- The ring guides a piston in its bore and keeps metal off metal.
- Groove in the piston: 47 mm root diameter, 5 mm wide. The piston beside it is 49.4 mm and in one piece, so the ring must pass over that diameter.
- Bore: 50 H9 (50.00 to 50.06 mm) as finished, hard anodised aluminium, polished.
- Load: 69 N sideways.
- Motion: 38.6 mm strokes at up to 1 m/s, greased once at assembly.
- It does not seal; a separate seal does that.
- 3,000 a year.

Acetal slides well on an anodised bore with little grease and is springy enough to be opened. Moulding gives the whole ring in one shot, split included.

The 1.5 mm split lets the ring open over the piston's edge. Going from 47 to 49.4 mm lengthens the circumference by about 7.5 mm, and all of that comes from the gap.

The ring fills the groove's root and is 49.8 mm outside. It stands 0.2 mm proud of the piston on each side, and keeps 0.20 to 0.26 mm of play in the bore. Its width of 4.8 mm leaves 0.2 mm in the groove.

Spread over 49.8 × 4.8 mm, the 69 N gives 0.29 MPa, a light load for acetal.

The model, in CadQuery:

```python
"""Wear ring. Split guide ring."""

import cadquery as cq

WEAR_GROOVE_D = 47  # root diameter
WEAR_D, WEAR_W, WEAR_GAP = 49.8, 4.8, 1.5

ring = (
    cq.Workplane("XY")
    .circle(WEAR_D / 2)
    .circle(WEAR_GROOVE_D / 2)
    .extrude(WEAR_W / 2, both=True)
)
gap = (
    cq.Workplane("XY")
    .center(WEAR_D / 2, 0)
    .rect(WEAR_W, WEAR_GAP)
    .extrude(WEAR_W, both=True)
)

result = ring.cut(gap)
```
